Design the link between a palletizing arm's upright first joint and its level second joint. Datum: the first axis, at the link's bottom face.

From below it takes a drive cartridge: a 240 mm ring whose flange seats 83 mm up, held by 16 M8 screws on 226 mm. The cartridge rises to 223 mm. A steel ring, 244 × 2 mm, lies flush in the bottom face. The arm's foot, 220 mm across, stays 3 mm below. The drive board, on a 142 mm plate, comes out at the top; its lid has a 240 mm spigot and six M4 screws on 254 mm.

The second axis is 100 mm up. There, 152 mm out, a hub of 202 mm enters 24 mm deep. In a ring 11.5 mm from the rim it has twelve places from 15°, 30° apart, counted from the top and anticlockwise as one looks at the rim from outside: 12 mm dowels at 45, 135, 225 and 345°, M8 screws in the rest.

Four cables, up to 7 mm thick, pass from hub to board. An emergency stop puts 4,500 N m through the hub. IP54, 300 a year.

Two crossing barrels with a shared hollow are a natural casting. I choose A356, sand-cast round one core, heat-treated to T6 and then machined at its three ports. At 300 a year a pattern pays where a die would not.

The upright barrel is 268 mm across and 227 high, with a 9 mm wall. Inside it a 26 mm thick ring takes the cartridge's M8 threads. The neck is 250 mm across. That leaves a 24 mm thick rim round the hub: at 4,500 N m each of the four dowels carries about 11 kN, or some 40 MPa on the aluminium. The cables pass over and through the seat ring inside the neck.

A neck this wide hangs 25 mm below the bottom face, where it would strike the foot. I turn its underside away to 248 mm, which clears the foot by 14 mm. Only 3.5 mm then remains to the floor of the hub's bore, a thin place in the casting and one to inspect. Thinner still, at 2 mm, is the edge between each M8 countersink and the rim's face; inspect that too.

CAD program (CadQuery, mm):

```python
"""Shoulder housing."""

import cadquery as cq

RUNNING_T, RUNNING_LEDGE = 2, 2  # the steel ring on which the foam runs, and the ledge under its edge
SHOULDER_D = 268
SHOULDER_H = 227
NECK_D = 250
NECK_Z = 100
NECK_REACH = 152
STOCK = 2.5


class Joint:
    def __init__(self, ring, spline, ring_screws, port_screws, dowels, hub, flange_t):
        self.ring = ring  # its fixed ring: diameter, width
        self.spline = spline  # its output: diameter, length before the ring
        self.ring_screws = ring_screws  # circle, count, thread, length
        self.port_screws = port_screws  # radial, into the hub: distance from the rim, places round it, thread, tapped depth
        self.dowels = dowels  # radial too: diameter, length in the hub, angles; they are uneven, so that a link goes on one way only
        self.hub = hub  # diameter, length inside the next link, diameter of its dish
        self.flange_t = flange_t

    back = property(lambda s: s.spline[1] + s.ring[1])
    seat = property(lambda s: s.back + s.flange_t)
    seat_back = property(lambda s: s.seat + 2.5 * s.ring_screws[2] + 6)
    running_d = property(lambda s: s.ring[0] + 2 * RUNNING_LEDGE)


LARGE = Joint((240, 42), (195, 33), (226, 16, 8, 65), (11.5, 12, 8, 20), (12, 16, (45, 135, 225, 345)), (202, 24, 144), 8)
DOWEL_BED = 0.3
THREADS = {4: (0.7, 4.5), 8: (1.25, 9)}  # pitch, clearance hole


def section(points):
    """A sketch of the closed outline through points: (u, v), or (u, v, radius) at a rounded corner."""
    corners = [p[:2] for p in points]
    sketch = cq.Sketch().polygon(corners + corners[:1])
    for u, v, radius in [p for p in points if len(p) == 3]:
        sketch = sketch.vertices(cq.selectors.NearestToPointSelector((u, v, 0))).fillet(radius).reset()
    return sketch


def about(place, outline):
    """A round feature whose axis is the z of place."""
    solid = cq.Workplane("XZ").placeSketch(section(outline)).revolve(360, (0, 0, 0), (0, 1, 0)).val()
    return cq.Workplane(obj=solid.moved(place))


def circle(pcd, count, z, way=1):
    """Places on a bolt circle, from half a pitch off +x; their z points up (way 1) or down (way -1)."""
    return [cq.Location((0, 0, 0), (0, 0, 1), 360 * (k + 0.5) / count)
            * cq.Location((pcd / 2, 0, z), (1, 0, 0), 0 if way > 0 else 180) for k in range(count)]


def spokes(rim, d, angles, z):
    """Places round a cylinder in the frame rim; their z points outward."""
    return [rim * cq.Location((0, 0, 0), (0, 0, 1), angle) * cq.Location((d / 2, 0, z), (0, 1, 0), 90) for angle in angles]


def evenly(count):
    """Angles that start half a pitch from +x."""
    return [360 * (k + 0.5) / count for k in range(count)]


def tapped(thread, depth):
    """Outline of a blind tapped hole with its pilot."""
    pitch = THREADS[thread][0]
    r, core = thread / 2, round(thread - pitch + 0.01, 1) / 2
    drill_depth = depth + 3 * pitch
    return [(0, 0.3), (r, 0.3), (r, -depth), (core, -depth), (core, -drill_depth), (0, -drill_depth - 0.6 * core)]


def countersunk(d, depth, sink):
    """Outline of a plain hole; sink: countersink, across."""
    r = d / 2
    return [(0, 0.3), (sink / 2 + 0.3, 0.3), (r, r - sink / 2), (r, -depth), (0, -depth)]


def drill(body, places, outline):
    """Cuts like holes, each entering at a place whose z points out of the work."""
    tool = about(cq.Location(), outline).val()
    return body.cut(cq.Workplane(obj=cq.Compound.makeCompound([tool.moved(p) for p in places])))


PRINT_L = 40
SHOULDER_RIM = cq.Location(cq.Plane(origin=(NECK_REACH, 0, NECK_Z), xDir=(0, 0, 1), normal=(1, 0, 0)))
LID = (240, 254, 6, 4)
CAP_SPIGOT = 7


def seat_room(s, inner_r):
    """The cored outline from a link's front, past the cartridge's seat, to the barrel's inner radius."""
    bore, ring = s.ring[0] / 2 - STOCK, s.ring_screws[0] / 2 - s.ring_screws[2] - 1.5
    return [(bore, s.seat - STOCK, 3), (ring, s.seat - STOCK), (ring, s.seat_back, 3), (inner_r, s.seat_back + 5, 3)]


def cap_room(cap, inner_r, end):
    """The same from there, through the rim that takes the cap, to the end of the print."""
    bore = cap[0] / 2 - STOCK
    return [(inner_r, end - 24, 5), (bore, end - 17, 5), (bore, end + PRINT_L), (0, end + PRINT_L)]


def bore_cut(d, depth, face_d=0):
    """A machined bore from z = 0 downward, with its lead-in."""
    mouth = max(d / 2 + 0.7, face_d / 2)
    return [(0, PRINT_L), (mouth, PRINT_L), (mouth, 0), *([(d / 2 + 0.7, 0)] if face_d else []), (d / 2, -0.7), (d / 2, -depth), (0, -depth)]


FRONT = cq.Location(cq.Plane(origin=(0, 0, 0), xDir=(1, 0, 0), normal=(0, 0, -1)))
SHOULDER_FACE_D = LARGE.running_d + 4


def shoulder_outside():
    barrel = cq.Workplane("XY").circle(SHOULDER_D / 2).extrude(SHOULDER_H).edges("<Z").fillet(4.5)
    neck = cq.Workplane("YZ", origin=(20, 0, NECK_Z)).circle(NECK_D / 2).extrude(NECK_REACH - 20)
    return barrel.union(neck)


def shoulder_room():
    inner, bore, port = SHOULDER_D / 2 - 9, LARGE.ring[0] / 2 - STOCK, LARGE.hub[0] / 2 - STOCK
    face = SHOULDER_FACE_D / 2 - STOCK
    neck = about(SHOULDER_RIM, [(0, PRINT_L), (port, PRINT_L), (port, -30), (NECK_D / 2 - 8, -36, 3),
                                (NECK_D / 2 - 8, 45 - NECK_REACH), (0, 45 - NECK_REACH)])
    neck = neck.cut(cq.Workplane("XY").circle(SHOULDER_D / 2 - 2).extrude(LARGE.seat_back + 9, both=True))
    neck = neck.cut(cq.Workplane("XY").box(2 * (NECK_REACH - 31), NECK_D, 60).translate((0, 0, 10 - 60 / 2)))
    barrel = about(cq.Location(), [(0, -PRINT_L), (face, -PRINT_L), (face, -STOCK), (bore, -STOCK),
                                   *seat_room(LARGE, inner), *cap_room(LID, inner, SHOULDER_H)])
    # the harness passes the seat ring here
    harness = cq.Workplane("YZ", origin=(NECK_REACH - 60, 0, NECK_Z + 11)).circle(30 / 2).extrude(50)
    return neck.union(barrel).union(harness)


piece = shoulder_outside().cut(shoulder_room())

# the cartridge's seat, and the recess for the running ring
piece = piece.cut(about(FRONT, bore_cut(LARGE.running_d, RUNNING_T, SHOULDER_FACE_D)))
piece = piece.cut(about(FRONT * cq.Location((0, 0, -RUNNING_T)), bore_cut(LARGE.ring[0], LARGE.seat - RUNNING_T)))
piece = piece.cut(about(cq.Location((0, 0, SHOULDER_H)), bore_cut(LID[0], CAP_SPIGOT + 1)))
piece = piece.cut(about(SHOULDER_RIM, bore_cut(LARGE.hub[0], LARGE.hub[1] + 0.5)))

pcd, count, thread, length = LARGE.ring_screws
piece = drill(piece, circle(pcd, count, LARGE.seat, -1), tapped(thread, length - LARGE.ring[1] - LARGE.flange_t + 2))
piece = drill(piece, circle(LID[1], LID[2], SHOULDER_H), tapped(LID[3], 2.5 * LID[3]))

# The dowels pass with play and are bedded in retaining compound, so that any hub fits any rim and has no backlash in it.
back, count, thread, _ = LARGE.port_screws
screws = [angle for angle in evenly(count) if angle not in LARGE.dowels[2]]
wall, d = (NECK_D - LARGE.hub[0]) / 2, LARGE.dowels[0] + DOWEL_BED
piece = drill(piece, spokes(SHOULDER_RIM, NECK_D, screws, -back), countersunk(THREADS[thread][1], wall + 1, 2.24 * thread + 2 * 0.5))
piece = drill(piece, spokes(SHOULDER_RIM, NECK_D, LARGE.dowels[2], -back), countersunk(d, wall + 1, d + 1))

result = piece
```
